- This is the fixed core of a tiny outrunner motor for a quadcopter: it holds the stator and both shaft bearings, and bolts to a flat frame.
- Heights are in mm from the frame's top face, on the motor axis.
- Frame: four M2 screws on a 9 circle, standing 2.0 out of the face.
- Bearings: two, 1.5 x 4 x 2, with 0.05 corners. Outer faces at heights 0 and 6.8.
- Stator core: bore 5.64, from 3.2 to 6.2. Its coils hang down to 2.5.
- The rotor turns above 6.8, and outside the stator down to 3.0.
- Shaft: its shoulder bears on the upper bearing's inner ring. A washer and clip under the lower bearing's inner ring stop it from pulling out upward; they turn in a 4.0 hole in the frame.
- Load: 1.5 N pulling the shaft up, 8.3 mN·m on the stator, and crash knocks.
- Outdoors, dusty.
- 12,000 a year.

Both bearings must share one axis with the stator, so tube and seats are turned from 6061 bar. The foot's lobes are then milled and tapped, and the part is anodised with its bore plugged: a coat 0.01 mm thick would narrow each bearing seat by about 0.01 mm and double the press.

The tube is 5.6 mm outside. Each bearing seat is 3.99 mm, a light press, because a tight one would pinch the balls. The bore narrows to 3.3 mm between the seats, which gives each bearing a shoulder. Upward thrust pushes the lower bearing onto its shoulder, so the press doesn't carry it. Relieved corners let the rings seat fully.

The stator rests on a 6.4 mm step at height 3.2 and is bonded to the tube. The foot is 2.2 mm thick, so the screws fill 2.0 mm of thread and end below the coils. Four 3.8 mm lobes leave 0.9 mm round each M2 thread, and the foot is cut back between them to save mass.

CAD program (CadQuery, mm):

```python
"""Motor base."""

import math
import cadquery as cq

M2 = 2.0
MOTOR_PCD = 9.0
BASE_T, BASE_D, BASE_LOBE_D, BASE_BLEND = 2.2, 7.6, 3.8, 1.3
TUBE_D, TUBE_TOP, TUBE_BORE, STATOR_SEAT_D = 5.6, 6.8, 3.3, 6.4
BEARING_D = 4.0
BEARING_W = 2.0
BEARING_SEAT = BEARING_D - 0.01  # a light press, as a tighter one would pinch the balls; shaft and clip keep both bearings on their shoulders
RELIEF_D = 4.2
RELIEF_W = 0.5
STATOR_Z = 3.2
SEAT_LEAD = 0.15
TUBE_LEAD = 0.3


def sharp_corner(edge):
    """Whether an upright edge is a kink between the foot's disc and a lobe."""
    center = edge.Center()
    return abs(math.hypot(center.x, center.y) - BASE_D / 2) < 0.01


def make_motor_base():
    seat, lead = BEARING_SEAT / 2, SEAT_LEAD
    lower_seat = [(TUBE_BORE / 2, BEARING_W), (RELIEF_D / 2, BEARING_W), (RELIEF_D / 2, BEARING_W - RELIEF_W), (seat, BEARING_W - RELIEF_W), (seat, lead), (seat + lead, 0)]
    section = [(STATOR_SEAT_D / 2, 0), (STATOR_SEAT_D / 2, STATOR_Z), (TUBE_D / 2, STATOR_Z), (TUBE_D / 2, TUBE_TOP - TUBE_LEAD), (TUBE_D / 2 - TUBE_LEAD, TUBE_TOP),
               *[(r, TUBE_TOP - z) for r, z in lower_seat[::-1]], *lower_seat]
    foot = (
        cq.Workplane("XY")
        .circle(BASE_D / 2)
        .extrude(BASE_T)
        .polarArray(MOTOR_PCD / 2, 0, 360, 4)
        .circle(BASE_LOBE_D / 2)
        .extrude(BASE_T)
        .edges("|Z")
        .filter(sharp_corner)
        .fillet(BASE_BLEND)
        .cut(cq.Workplane("XY").circle(TUBE_D / 2).extrude(BASE_T))
    )
    tube = cq.Workplane("XZ").polyline(section).close().revolve(360, (0, 0, 0), (0, 1, 0))
    holes = cq.Workplane("XY").polarArray(MOTOR_PCD / 2, 0, 360, 4).circle(M2 / 2).extrude(BASE_T)
    return foot.union(tube).cut(holes)


result = make_motor_base()
```
